- Lifts one corner of a 16 g toy quadcopter, turning anticlockwise seen from above.
- Thrust: 4 g at 33,000 rpm in hover, 7 g at 42,000 rpm. The motor can give 0.27 mN·m at the higher speed.
- Sits on a plain 0.8 mm steel shaft that ends 4 mm above the motor's front face (the datum). The motor's nose, 2.2 mm across, stands 0.5 mm up.
- Round the shaft is a fixed collar, 4 mm bore, top at 2.1 mm. Under the blades the aircraft's roof rises to 2.5 mm.
- The next motor is 32 mm away and carries a propeller of the same diameter.
- Nothing may stand higher than 9 mm.
- Pushed on by hand, it must stay on in flight and let go at a pull of 10 to 25 N in a crash.
- 200,000 a year.

With shafts 32 mm apart, two equal discs must stay under 32 mm, so I make it 31 mm and keep a 1 mm gap. Two blades are widest, 4.2 mm, at about half radius, where they stand at 22°. They taper to the tip.

It has to hit floors and go back on, so it is moulded in nylon. The blade is about 0.6 mm thick with 0.3 mm edges, so that it fills. Spinning hardly loads it: a blade of about 0.03 g centred 8 mm out pulls some 4.6 N at 42,000 rpm, on a root of over 1 mm², or about 4 MPa.

The hub is 2.9 mm across and starts 0.8 mm above the motor's face, clear of its nose and 0.55 mm inside the collar. Three flats on a 0.77 mm circle grip the 0.8 mm shaft. Flats deform more easily than a full round bore, so the pull-off force varies less with tolerance; it still needs testing. A shoulder stops the shaft's end, and a 0.6 mm vent lets the air out.

The part in CadQuery (millimetres):

```python
"""Propeller CCW. The origin lies on the shaft's axis in the plane of the blades, 4.3 above the motor's front face.
HUB_Z, HUB_TIP, BLADE_Z and MOTOR_TOP are heights above the floor on which the aircraft stands."""

import math
import cadquery as cq

HUB_D, HUB_Z, HUB_TIP, BLADE_Z = 2.9, 21, 26.8, 24.5
HUB_BORE, HUB_GRIP, HUB_VENT = 0.95, 0.77, 0.6  # three flats in the bore grip the 0.8 motor shaft, and must let go at a pull of 10 to 25 N, still to be tested
BLADE = [(0.7, 2.1, 18), (2.5, 2.9, 21), (4.5, 3.75, 22), (7.5, 4.2, 22), (10.5, 3.85, 21),
         (12.5, 3.2, 20), (14, 2.35, 19), (15, 1.45, 18), (15.5, 0.45, 18)]  # radius, chord in plan, blade angle
BLADE_T, BLADE_LAND = 0.62, 0.3
MOTOR_TOP = 20.2
SHAFT_OUT = 4


def blade_section(radius, chord, angle):
    """A flat-bottomed aerofoil whose leading edge lies toward +y."""
    y, rise, land = chord / 2, chord / 2 * math.tan(math.radians(angle)), BLADE_LAND / 2
    hump = land + (BLADE_T - BLADE_LAND) * 4 / 3 * min(1, chord / 2)
    return (
        cq.Workplane("YZ", origin=(radius, 0, 0))
        .polyline([(y, rise + land), (y, rise - land), (-y, -rise - land), (-y, -rise + land)])
        .bezier([(-y, -rise + land), (-0.8 * y, -0.8 * rise + hump), (0.9 * y, 0.9 * rise + hump), (y, rise + land)])
        .wire()
        .val()
    )


def hub_bore():
    """A lead-in, the push fit with its three flats, a shoulder for the shaft's end, and a vent."""
    base, seat, tip = HUB_Z - BLADE_Z, MOTOR_TOP + SHAFT_OUT - BLADE_Z, HUB_TIP - BLADE_Z
    plane = cq.Workplane("XY", origin=(0, 0, base))
    flats = plane.polygon(3, 2 * HUB_GRIP).extrude(seat - base)
    grip = plane.circle(HUB_BORE / 2).extrude(seat - base).intersect(flats)
    vent = (
        cq.Workplane("XZ")
        .polyline([(0, base), (HUB_VENT / 2 + 0.4, base), (HUB_VENT / 2, base + 0.4), (HUB_VENT / 2, tip), (0, tip)])
        .close()
        .revolve(360, (0, 0, 0), (0, 1, 0))
    )
    return grip.union(vent)


def make_propeller_ccw():
    base, tip, waist = HUB_Z - BLADE_Z, HUB_TIP - BLADE_Z, 0.8
    blade = cq.Workplane(obj=cq.Solid.makeLoft([blade_section(*row) for row in BLADE]))
    hub = (
        cq.Workplane("XZ")
        .polyline([(HUB_VENT * 0.75, tip), (0, tip), (0, base), (HUB_D / 2 - 0.04, base), (HUB_D / 2, -waist), (HUB_D / 2, waist)])
        .tangentArcPoint((HUB_VENT * 0.75, tip), relative=False)
        .close()
        .revolve(360, (0, 0, 0), (0, 1, 0))
    )
    return (
        hub.union(blade)
        .union(blade.rotate((0, 0, 0), (0, 0, 1), 180))
        .cut(hub_bore())
    )


result = make_propeller_ccw()
```
